- Drives a vertical mast up and down through a rack.
- Reducer shaft: 32 mm diameter, with a 10 mm key that stands 3 mm out of it and is 32 mm long. The datum is the shaft's shoulder; the shaft ends 41 mm from it.
- A washer and an M12 screw in the shaft's end hold the part against the shoulder.
- Rack: module 2, 20° pressure angle, hardened. Its teeth lie from 18 to 43 mm from the datum, and its pitch line runs 64 mm from the shaft's axis.
- Tooth force: 1,770 N continuous, 4,200 N peak, both ways, at up to 0.8 m/s.
- The mesh must not bind.
- Two shifts a day, in cardboard dust. 30 a year.

A pitch radius of 64 mm at module 2 gives 64 teeth. They are 25 mm wide, as wide as the rack. At peak force the tooth root sees about 4,200 / (25 × 2 × 0.42) = 200 MPa, which suits C45. Induction hardening protects the flanks against wear on the hardened rack.

The teeth start 18 mm from the shoulder, so a 55 mm hub bridges that distance. It also covers the whole key: 4,200 × 64 / 16 = 16.8 kN on 32 × 3 mm is 175 MPa.

Overall length is 43 mm, 2 more than the shaft, so the washer clamps the pinion and not the shaft's end. The bore has a lead-in at the shoulder end. Each tooth is 0.16 mm thinner than half the pitch, which leaves the mesh its play.

The blank is turned and keywayed, then hobbed, hardened and blackened.

The model, in CadQuery:

```python
"""Pinion."""

import math
import cadquery as cq

GUIDE_H = 70
PLATE = 20
LEAD_IN = 0.5

# the planetary reducer's output shaft
SHAFT = 32
COLLAR = 22
KEY = 10
KEY_RISE = {6: 2.5, 8: 3, 10: 3}  # over the shaft, by the key's width: DIN 6885
UPRIGHT_X = 225
UPRIGHT_FACE = UPRIGHT_X + PLATE
MAST_BACK = UPRIGHT_FACE + GUIDE_H
MODULE = 2
PINION_TEETH = 64
BACKLASH = 0.16
PINION_HUB = 55
PINION_R = MODULE * PINION_TEETH / 2
RACK = 25
RACK_X = MAST_BACK - 2 * RACK
PINION_L = RACK_X + RACK - UPRIGHT_X - COLLAR

PRESSURE_ANGLE = math.radians(20)


def flank_point(radius, tooth, side):
    """A point of the involute on one side of a tooth of the pinion."""
    roll = math.acos(PINION_R * math.cos(PRESSURE_ANGLE) / radius)
    half = (math.pi * MODULE / 2 - BACKLASH) / (2 * PINION_R) + math.tan(PRESSURE_ANGLE) - PRESSURE_ANGLE - math.tan(roll) + roll
    angle = 2 * math.pi * tooth / PINION_TEETH + side * half
    return radius * math.cos(angle), radius * math.sin(angle)


radii = (PINION_R - 1.25 * MODULE, PINION_R, PINION_R + MODULE)
profile = cq.Workplane("XY", origin=(0, 0, PINION_L - RACK)).moveTo(*flank_point(radii[0], 0, -1))
for tooth in range(PINION_TEETH):
    if tooth > 0:
        profile = profile.lineTo(*flank_point(radii[0], tooth, -1))
    profile = (
        profile
        .threePointArc(flank_point(radii[1], tooth, -1), flank_point(radii[2], tooth, -1))
        .lineTo(*flank_point(radii[2], tooth, 1))
        .threePointArc(flank_point(radii[1], tooth, 1), flank_point(radii[0], tooth, 1))
    )
teeth = profile.close().extrude(RACK)

hub = cq.Workplane("XY").circle(PINION_HUB / 2).extrude(PINION_L)
bore = cq.Workplane("XY").circle(SHAFT / 2).extrude(PINION_L)
# A through bore with a lead-in at its lower mouth
pinion = (
    teeth.union(hub)
    .cut(bore)
    .faces("<Z")
    .edges(cq.selectors.RadiusNthSelector(0))
    .chamfer(LEAD_IN)
)

# The keyway to DIN 6885, toward +x
keyway = cq.Workplane("XY").box(
    SHAFT / 2 + KEY_RISE[KEY] + 0.3, KEY, PINION_L, centered=(False, True, False)
)

result = pinion.cut(keyway)
```
